A video transmitter in a small closed robot turns up to 1.2 W into heat. This part takes that heat away and holds the transmitter.

Datum: x back from the robot's face, y up from the ground, z outward from the transmitter's flat side (mm).

- Transmitter side: x = 61 to 83, y = 35 to 52, at z = 0. It has no screw holes.
- Two PETG posts: tops at y = 37, M2 threads at x = 20 and 44, z = -5.
- Battery bay wall: z = -8.4.
- Hood wall: z = 2. A rail on it reaches in to z = 0.5, up to y = 34.9.
- Antenna: 9 across, axis at x = 78, z = -3.5, from y = 58 upward.
- Air slots in the hood start at y = 69.4 and must stay open.
- Still air, up to 55 °C. Ten a year.

There are only 2 mm between transmitter and hood, so a flat plate 1 mm thick is bonded on. Aluminium 5052 conducts well and bends without cracking. It is laser-cut and bent once, with a 1 mm inside radius, then anodised black so that it radiates.

The plate runs forward from the transmitter to x = 14 and up to y = 69, just below the air slots. That gives about 19 cm² a side. At roughly 10 W/m²K, 1.2 W warms it by about 30 K. In 55 °C air that makes about 85 °C. PETG softens at 70 to 80 °C, so posts of it would be 5 to 15 K too hot and would give under their screws. The deck's designer is therefore asked to print the deck, with its posts, in polycarbonate instead of PETG and in the same shape. Polycarbonate stays firm to about 110 °C, which is 25 K above the plate. Until the deck is changed, the plate must not be fitted. The 30 K is a rough figure, so it must still be tested in the closed robot.

Behind x = 68 the plate is cut down to y = 52. The antenna reaches out to z = 1 there and would hit it.

The foot bends inward onto the posts and takes two M2 screws in 2.6 mm holes. A rounded relief at x = 50 to 52 separates the bend from the flat tail, which would otherwise tear or buckle. The lower edge clears the hood's rail by 0.6 mm.

The part in CadQuery (millimetres):

```python
"""Heat spreader. Its foot is screwed to the deck, and its tail is bonded to the video transmitter. x rearward, y up from the floor."""

import math

import cadquery as cq

AERIAL_X = 28.5
SENDER_SIZE = (7, 22, 17)
SENDER_Y = 72
SENDER_Z = 52
SPREADER_Y0, SPREADER_Y1, SPREADER_Z0, SPREADER_Z1, SPREADER_T, SPREADER_R = 14, 68, 35.5, 69, 1, 2
FOOT_Y1, FOOT_Z, FOOT_W, FOOT_R, RELIEF_W, RELIEF_Z = 50, 37, 7.8, 1, 2, 40
FOOT_SCREW_X, FOOT_SCREWS, FOOT_HOLE = 27, (20, 44), 2.6
SPREADER_X, TAIL_Y = AERIAL_X + SENDER_SIZE[0] / 2, SENDER_Y + SENDER_SIZE[1] / 2

foot_top, bend_top, relief_x = FOOT_Z + SPREADER_T, FOOT_Z + SPREADER_T + FOOT_R, FOOT_Y1 + RELIEF_W

plate = (
    cq.Workplane("XY")
    .moveTo(SPREADER_Y0, bend_top)
    .lineTo(FOOT_Y1, bend_top)
    .lineTo(FOOT_Y1, RELIEF_Z)
    .threePointArc((FOOT_Y1 + RELIEF_W / 2, RELIEF_Z + RELIEF_W / 2), (relief_x, RELIEF_Z))  # relief beside the bend
    .lineTo(relief_x, SPREADER_Z0)
    .lineTo(TAIL_Y, SPREADER_Z0)
    .lineTo(TAIL_Y, SENDER_Z)
    .lineTo(SPREADER_Y1, SENDER_Z)
    .lineTo(SPREADER_Y1, SPREADER_Z1)
    .lineTo(SPREADER_Y0, SPREADER_Z1)
    .close()
    .extrude(SPREADER_T)
    .edges("|Z")
    .filter(lambda edge: not bend_top - 0.1 < edge.Center().y < RELIEF_Z + 0.1)
    .fillet(SPREADER_R)
)

# bend and foot
inner, outer = FOOT_R * math.sqrt(0.5), (FOOT_R + SPREADER_T) * math.sqrt(0.5)
foot = (
    cq.Workplane("YZ", origin=(SPREADER_Y0, 0, 0))
    .moveTo(FOOT_Z, -FOOT_W)
    .lineTo(foot_top, -FOOT_W)
    .lineTo(foot_top, -FOOT_R)
    .threePointArc((bend_top - inner, -FOOT_R + inner), (bend_top, 0))
    .lineTo(bend_top, SPREADER_T)
    .threePointArc((bend_top - outer, -FOOT_R + outer), (FOOT_Z, -FOOT_R))
    .close()
    .extrude(FOOT_Y1 - SPREADER_Y0)
)

screw_holes = (
    cq.Workplane("XZ", origin=(0, foot_top, 0))
    .pushPoints([(y, FOOT_SCREW_X - SPREADER_X) for y in FOOT_SCREWS])
    .circle(FOOT_HOLE / 2)
    .extrude(SPREADER_T)
)

result = plate.union(foot).cut(screw_holes)
```
